A robot's lamp tower is a cylinder that slides in and out of its body. This part is the left half of its outer skin.

From the tower's axis and the top of its floor, with angles off straight ahead:
- The cap plate's underside is 512 mm up. The tower slides in a shaft of radius 156.
- A post lies against the skin at radius 148, from 87° to 135°. It has M4 threads at 92° and 125°, 32 and 80 mm up.
- With the tower raised, the body hides the lowest 108 mm.
- Forward of the post the skin must be open from 110 to 430 mm up, for an arm and a UV lamp. The rear should be mostly open too.
- A brace joins both halves behind, at radius 148, 279 mm up, with M4 threads 8° and 26° from the rear centre line.
- Stiffening ribs are bonded inside along the top, and at the front of the foot. Screws hold them to the cap plate and the floor.
- UV-C light, disinfectant.
- 60 a year.

UV-C would age a plastic skin, so this one is 5052 aluminium: 2 mm sheet, cut flat by laser, rolled to an outside radius of 150 mm and powder coated. That leaves 6 mm to the shaft.

A closed drum, 100 mm high, forms the foot. Above it the sheet narrows to a 48° strip that covers the post, and at the top a 14.5 mm band runs round under the cap. Wide curved corners join strip and band, 85 × 62 mm in front and 20 × 20 mm behind, so the thin band doesn't spring from a sharp notch.

Behind the post, a 34 mm crossbar spans the rear opening at the brace's height and takes two of its screws. It ties the strip to the other half, between the screws near its foot and the ribs that hold its top to the cap plate.

The four screws into the post sit in the drum, where the body hides them when the tower is up. The sheet ends 0.5 mm short of floor and cap, so both plates seat on the posts and not on its edges.

The model, in build123d:

```python
"""Left sleeve. x points straight ahead; z is measured from the ground, with the top of the tower's floor at 890."""

import math
from functools import cache
from build123d import *

SEAM = 0.5
TOWER_R, SLEEVE_T, FLOOR_Z, FLOOR_T = 150, 2, 880, 10
FLOOR_TOP = FLOOR_Z + FLOOR_T
DRUM_TOP = 990
LINTEL_Z = 1387
CAP_Z = 1402
POST_ANGLE = 111
POST_SPAN = 24
CROSSBAR_Z = (1152, 1186)
BRACE_Z = sum(CROSSBAR_Z) / 2
BRACE_SCREWS = (-26, -8, 8, 26)
ADD, CUT, KEEP = Mode.ADD, Mode.SUBTRACT, Mode.INTERSECT
TOP = Plane.XY
SIDE = Plane.XZ  # sketches in (x, z); the features below measure along +y
FAR = 1600


def polar(radius, degrees, centre=(0, 0)):
    return (centre[0] + radius * math.cos(math.radians(degrees)), centre[1] + radius * math.sin(math.radians(degrees)))


def grid(us, vs):
    return [(u, v) for u in us for v in vs]


def outline(*corners):
    """A sketch through corners (u, v), or (u, v, radius) where they are rounded."""
    with BuildSketch() as sketch:
        with BuildLine():
            Polyline(*[c[:2] for c in corners], close=True)
        make_face()
        for u, v, radius in (c for c in corners if len(c) > 2 and c[2]):
            fillet(sketch.vertices().sort_by_distance((u, v, 0))[0], radius)
    return sketch.face()


def frame(u0, u1, v0, v1, radius=0):
    return outline((u0, v0, radius), (u1, v0, radius), (u1, v1, radius), (u0, v1, radius))


def level(on, at):
    return on.offset(-at if on is SIDE else at)


def prism(sketch, start, end, on=TOP, mode=ADD):
    """Extrudes a sketch from start to end along the plane's axis."""
    way = level(on, end).origin - level(on, start).origin
    extrude(level(on, start) * sketch, amount=way.length, dir=way.normalized(), mode=mode)


def rods(points, diameter, start, end, on=TOP, mode=ADD):
    with Locations(*[level(on, (start + end) / 2).location * Pos(*p) for p in points]):
        Cylinder(diameter / 2, abs(end - start), mode=mode)


def holes(points, diameter, start=-FAR, end=FAR, on=TOP):
    rods(points, diameter, start, end, on, CUT)


def sector(r0, r1, start, end, z0, z1, mode=ADD):
    revolve(Rot(0, 0, start) * (Plane.XZ * frame(r0, r1, z0, z1)), Axis.Z, end - start, mode=mode)


def arch(angle, way, width, height):
    """The fillet between a tower wall's edge at angle and the lintel."""
    on = Plane(origin=(0, 0, 0), x_dir=(*polar(1, angle + 90), 0), z_dir=(*polar(1, angle), 0))
    with BuildSketch() as corner:
        add(frame(*sorted((0, way * width)), LINTEL_Z - height, LINTEL_Z))
        with Locations((way * width, LINTEL_Z - height)):
            Ellipse(width, height, mode=CUT)
    prism(corner.face(), TOWER_R / 2, TOWER_R + 5, on)


SLEEVE_SCREWS = grid((POST_ANGLE - 19, POST_ANGLE + 14), (FLOOR_TOP + 32, FLOOR_TOP + 80))  # angle, height: all stay below the body's rim


def radial(angle):
    return Plane(origin=(0, 0, 0), x_dir=(*polar(1, angle + 90), 0), z_dir=(*polar(1, angle), 0))


@cache
def make_left_sleeve():
    inner, outer, gap = TOWER_R - 10, TOWER_R + 5, 0.1
    with BuildPart() as shape:
        sector(inner, outer, 0, 180, FLOOR_TOP, DRUM_TOP)
        sector(inner, outer, 0, 180, LINTEL_Z, CAP_Z - SEAM)
        sector(inner, outer, POST_ANGLE - POST_SPAN, POST_ANGLE + POST_SPAN, DRUM_TOP, LINTEL_Z)
        sector(inner, outer, POST_ANGLE + POST_SPAN, 180, *CROSSBAR_Z)
        arch(POST_ANGLE - POST_SPAN, -1, 85, 62)
        arch(POST_ANGLE + POST_SPAN, 1, 20, 20)
    with BuildPart() as part:
        sector(TOWER_R - SLEEVE_T, TOWER_R, gap, 180 - gap, FLOOR_TOP + SEAM, CAP_Z)
        add(shape.part, mode=KEEP)
        for angle, z in SLEEVE_SCREWS + [(180 + a, BRACE_Z) for a in BRACE_SCREWS if a < 0]:
            holes([(0, z)], 4.5, inner, outer, radial(angle))
    return part.part


result = make_left_sleeve()
```
